- Locates sensors, battery and start module on the base of a sumo robot.
- Datum: x from the middle, y back from the front edge, z up from the floor; base top z 3.
- Three sensor cases, 17.5 wide, 10 deep, feet at z 9: faces at x/y 0/34.5 and ±24.5/38, the latter turned 30° outward. M2.5 screws from below: −4/39.3, 18.6/40.2, −25.6/44.2.
- Battery: 45 × 21 × 24, 40 g, enters from below at 0/61.2, bottom z 4.3; its plug leaves rearward. Hatch screws, M2.5, at ±27.5/59.5.
- Cover: 50° underside, z 9.9 at y 21.5; needs backing at x ±15 against 50 N.
- Floor-sensor boards: 7.6 × 14.6 × 1, centred ±36/18.6, underside z 4, M2 screws at ±36/20.8.
- Start module: 9 × 1 × 14, higher than the battery, receiver upward, before y 55.
- Room: x ±40.5, y 18.5 to 65; from there to y 74.2 only x ±28.5, between the wheels.
- 200 a year.

All these places must agree with one another, so a single PETG print holds them, built up from its flat underside.

A floor 2 mm thick carries plinths at z 9 for the sensor cases. Fences 1.2 thick on both sides set their angle, with 0.2 of play, and the sensors' own screws clamp the carrier to the base.

The battery bay is half a millimetre clear all round and open at the bottom, with a gate 12 wide at the back for the plug. In a head-on crash the pack is thrown forward, so the bay's front has a wall 4 thick up to z 20, above the pack's middle at 16.3. A post grows from this wall and holds the start module in a seat 1.5 deep; the seat is open behind and at the sides, so the module is glued in.

Two props, 5 wide, follow the cover's underside. A 50 N blow on one spreads over about 89 mm², or 0.6 MPa. Low ledges and open pockets hold the floor-sensor boards, and two bosses take inserts for the hatch.

The model, in build123d:

```python
"""Sensor carrier."""

from math import cos, radians, sin, tan
from build123d import *

def step(point, angle, length):
    """The point (y, z) that lies length further on, at angle above the level."""
    return point[0] + length * cos(radians(angle)), point[1] + length * sin(radians(angle))


def both(*points):
    """Each point on the left and on the right."""
    return [(side * x, *rest) for x, *rest in points for side in SIDES]


SIDES = (-1, 1)
DOWN = (Align.CENTER, Align.CENTER, Align.MAX)
OVER = (180, 0, 0)
WIDTH = 97
FLOOR_GAP = 1
BASE_T = 2
BASE_Z = FLOOR_GAP + BASE_T
PLAY = 0.2  # a side, between a print and what it locates
M25_CLEAR = 2.9
M2_CLEAR = 2.4
INSERT_BORE, INSERT_HOLE = 3.2, 5  # its hole is 0.3 under the knurls, which melt into the wall
BOSS = 7  # across, round an insert
BLADE_L = 25
BLADE_ANGLE = 30
BLADE_BACK = step((0, 0), BLADE_ANGLE, BLADE_L)
SEAT_BACK = 18.5
COVER_T = 1.2
COVER_ANGLE = 50
COVER_FOOT = step(BLADE_BACK, 0, 0.5)
CORNER_R = 1
FOOT_T = 8
WALL_SCREW_X = 43.5
CASE_W = 17.5
CASE_H = 10.5
CASE_L = 10
CASE_SCREW = (-4, 4.8)
SENSOR_Z, SENSOR_Y = 9, 34.5
DIAGONAL, DIAGONAL_TURN = (24.5, 38), 30  # far enough forward for the outer eye's beam to clear its window
FLANK_Y = 53
PAD_PITCH = 2  # of the sensors' wires
FRONT_SENSORS = [Location((0, SENSOR_Y, SENSOR_Z)), *[Location((side * DIAGONAL[0], DIAGONAL[1], SENSOR_Z), side * DIAGONAL_TURN) for side in SIDES]]
FLANK_SENSORS = [Location((side * (WALL_SCREW_X + CASE_SCREW[1]), FLANK_Y, SENSOR_Z), side * 90) for side in SIDES]
SENSORS = FRONT_SENSORS + FLANK_SENSORS
SENSOR_HOLES = [tuple((at * Pos(*CASE_SCREW)).position)[:2] for at in SENSORS]
EDGE_BOARD = (7.6, 14.6, 1)
EDGE_AT = (36, 18.6)
EDGE_HOLE_Y = 2.2
EDGE_PADS_Y = 5.8
EDGE_Z = BASE_Z + 1
EDGE_HOLES = both((EDGE_AT[0], EDGE_AT[1] + EDGE_HOLE_Y))
CARRIER_FRONT, CARRIER_BACK, CARRIER_T, FENCE_T, FENCE_Z = 21.5, 64, 2, 1.2, 13
PROP_X, PROP_W, PROP_BACK = 15, 5, 33  # behind the tongues between the cover's windows
BREAST = (28, 4, 17)  # the wall that takes the battery's weight in a collision
BATTERY, BATTERY_PLAY, BATTERY_Y = (45, 21, 24), 0.5, 61.2
BAY, BAY_WALL = (BATTERY[0] + 2 * BATTERY_PLAY, BATTERY[1] + 2 * BATTERY_PLAY), 1.6
BAY_FRONT, BAY_BACK = BATTERY_Y - BAY[1] / 2, BATTERY_Y + BAY[1] / 2
BAY_GATE = 12
HATCH_HOLES = both((27.5, 59.5))
START_BOARD = (9, 1, 14)
START_SEAT = 1.5  # sunk in the post, to leave room for the 10.6 x 8.5 grip of a micro-USB plug in the controller behind it
START_AT = (-9.5, BAY_FRONT - START_SEAT, 29.6)  # the foot of its board, on a whole layer of the print


def from_below(holes, z=FLOOR_GAP):
    return [Location((x, y, z), OVER) for x, y in holes]


def slope_z(y, depth):
    """The height at y of the plane that lies depth under the face of the cover's slope."""
    return COVER_FOOT[1] + (y - COVER_FOOT[0]) * tan(radians(COVER_ANGLE)) - depth / cos(radians(COVER_ANGLE))


half, floor = WIDTH / 2 - FOOT_T - PLAY, Plane.XY.offset(BASE_Z)
spots = [Location((at.position.X, at.position.Y, 0), at.orientation) * Pos(0, CASE_L / 2) for at in FRONT_SENSORS]
with BuildPart() as carrier:
    with BuildSketch(floor):
        Polygon((-half, CARRIER_FRONT), (half, CARRIER_FRONT), (half, CARRIER_BACK), (-half, CARRIER_BACK), align=None)
    extrude(amount=CARRIER_T)
    with BuildSketch(floor):  # a plinth with two fences for each sensor, the battery's bay, and bosses for the hatch
        with Locations(*spots):
            Rectangle(CASE_W + 2 * (PLAY + FENCE_T), CASE_L)
        with Locations((0, BATTERY_Y)):
            Rectangle(BAY[0] + 2 * BAY_WALL, BAY[1] + 2 * BAY_WALL)
        with Locations(*HATCH_HOLES):
            Circle(BOSS / 2)
    extrude(amount=FENCE_Z - BASE_Z)
    with BuildSketch(Plane.XY.offset(SENSOR_Z)):
        with Locations(*spots):
            Rectangle(CASE_W + 2 * PLAY, CASE_L + 2 * PLAY)
        with Locations((0, BAY_FRONT)):
            Rectangle(BAY[0] + 2 * BAY_WALL, BAY_WALL, align=(Align.CENTER, Align.MAX))
    extrude(amount=CASE_H, mode=Mode.SUBTRACT)
    for side in SIDES:
        with BuildSketch(Plane.YZ.offset(side * PROP_X)):
            Polygon((CARRIER_FRONT, BASE_Z), (PROP_BACK, BASE_Z), *[(y, slope_z(y, COVER_T)) for y in (PROP_BACK, CARRIER_FRONT)], align=None)
        extrude(amount=PROP_W / 2, both=True)
    with Locations((0, BAY_FRONT, BASE_Z)):
        Box(*BREAST, align=(Align.CENTER, Align.MAX, Align.MIN))
        with Locations((START_AT[0], 0)):  # post for the start module
            Box(START_BOARD[0], BREAST[1], START_AT[2] + START_BOARD[2] - PLAY - BASE_Z, align=(Align.CENTER, Align.MAX, Align.MIN))
    with Locations(START_AT):  # and its seat
        Box(START_BOARD[0], START_SEAT, START_BOARD[2], align=(Align.CENTER, Align.MIN, Align.MIN), mode=Mode.SUBTRACT)
    with Locations(*both((EDGE_AT[0], SEAT_BACK + PLAY, BASE_Z))):  # ledges for the edge sensors
        Box(EDGE_BOARD[0], EDGE_BOARD[1] / 2, EDGE_Z - BASE_Z, align=(Align.CENTER, Align.MIN, Align.MIN))
    with BuildSketch(Plane.XY.offset(EDGE_Z)):  # their pockets, open to the side
        with Locations(*both(EDGE_AT, (half, EDGE_AT[1]))):
            Rectangle(EDGE_BOARD[0] + 2 * PLAY, EDGE_BOARD[1] + 2 * PLAY)
    extrude(amount=CARRIER_T, mode=Mode.SUBTRACT)
    with BuildSketch(floor):
        with Locations((0, BATTERY_Y)):
            RectangleRounded(*BAY, CORNER_R)
        with Locations((0, BAY_BACK)):
            Rectangle(BAY_GATE, 4 * BAY_WALL)
        with Locations(*both((EDGE_AT[0], EDGE_AT[1] + EDGE_PADS_Y))):  # room for the solder joints
            Rectangle(3 * PAD_PITCH, PAD_PITCH)
        with Locations(*EDGE_HOLES):
            Circle(M2_CLEAR / 2)
        with Locations(*SENSOR_HOLES[:3]):
            Circle(M25_CLEAR / 2)
    extrude(amount=FENCE_Z, mode=Mode.SUBTRACT)
    with Locations(*from_below(HATCH_HOLES, BASE_Z)):
        Cylinder(INSERT_BORE / 2, INSERT_HOLE, align=DOWN, mode=Mode.SUBTRACT)

result = carrier.part
```
